This is the base of a 7 kg benchtop instrument's frame, lying flat on the floor of its sheet cover. From the middle of the cover's front edge, x across and y back, it takes M3 screws from below for four feet (x ±44; y 17 and 220 mm) and for the cover (±22; 60 and 180). Two upright side frames with rounded toes bear on it from y = 49 back, with M4 threads at x ±44 and y 62, 135 and 198; nothing may stand out below. A circuit board sits 10 mm above the plate's lower face on M3 posts, 62 x 90 apart about y = 150, and sheds 3 W downward, through a soft pad 25 mm square that is stuck to the plate about x = -14, y = 150. The flat floor is 104 wide and free to y = 228. A front panel reaches back to y = 5.5; its 81.2 mm notch is to be filled to y = 3. One foot may carry 35 N. Build 200 a year.

Everything meets here, so the plate needs good threads in little height. Mild steel 3 mm thick gives six turns of M3, and it is cheap. It is laser-cut, drilled and powder-coated.

The outline is 103 mm wide and runs from y = 6 to 226, inside the flat floor. An 80 mm tongue reaches forward to y = 3 and fills the panel's notch with 0.6 mm at each side.

The M4 screws into the side frames are countersunk from below, 2.1 mm deep, so the plate lies flat on the cover. Four 4.2 mm holes take clinched posts for the board.

The front feet stand 32 mm ahead of where the side frames bear. At 35 N that bends the plate with 1120 N mm; over half its width the stress is about 14.5 MPa. The steel also spreads the board's 3 W.

CAD program (build123d, mm):

```python
"""Floor plate."""

from build123d import *

FOOT_X = 44
FOOT_YS = (17, 220)
FEET = [(x, y) for x in (-FOOT_X, FOOT_X) for y in FOOT_YS]
SHELL_SCREWS = [(x, y) for x in (-22, 22) for y in (60, 180)]
FLOOR_T, TONGUE_WIDTH = 3, 80
FLOOR_WIDTH, FLOOR_FROM, FLOOR_SHOULDER, FLOOR_TO = 103, 3, 6, 226
GUSSET_X = 44
FLOOR_SCREW_YS = (62, 135, 198)
FLOOR_SCREWS = [(x, y) for x in (-GUSSET_X, GUSSET_X) for y in FLOOR_SCREW_YS]
BOARD_Y = 150
BOARD_HOLES = (62, 90)
SINK_D, SINK_HOLE = 9, 4.8  # ISO 10642 M4
CLINCH_HOLE = 4.2
PLATE_CORNER = 3
UNDER_TOP = (Align.CENTER, Align.CENTER, Align.MAX)
ON_EDGE = (Align.CENTER, Align.MIN)
DOWN = Rot(180, 0, 0)


def corners(width, length):
    return [(x * width / 2, y * length / 2) for x in (-1, 1) for y in (-1, 1)]


def underside(points):
    return [Pos(x, y) * DOWN for x, y in points]


def bore(diameter, depth, lead_in=0.0):
    """A hole down from each current location."""
    Cylinder(diameter / 2, depth, align=UNDER_TOP, mode=Mode.SUBTRACT)
    if lead_in:
        Cone(diameter / 2, diameter / 2 + lead_in, lead_in, align=UNDER_TOP, mode=Mode.SUBTRACT)


def countersunk(depth):
    bore(SINK_HOLE, depth, (SINK_D - SINK_HOLE) / 2)


with BuildPart() as plate:
    with BuildSketch():
        with Locations((0, FLOOR_SHOULDER)):
            RectangleRounded(FLOOR_WIDTH, FLOOR_TO - FLOOR_SHOULDER, PLATE_CORNER, align=ON_EDGE)
        with Locations((0, FLOOR_FROM)):
            Rectangle(TONGUE_WIDTH, FLOOR_SHOULDER, align=ON_EDGE)
    extrude(amount=FLOOR_T)
    with Locations(*underside(FEET + SHELL_SCREWS)):
        bore(3, FLOOR_T)
    with Locations(*underside(FLOOR_SCREWS)):
        countersunk(FLOOR_T)
    with Locations((0, BOARD_Y)), Locations(*underside(corners(*BOARD_HOLES))):
        bore(CLINCH_HOLE, FLOOR_T)

result = plate.part
```
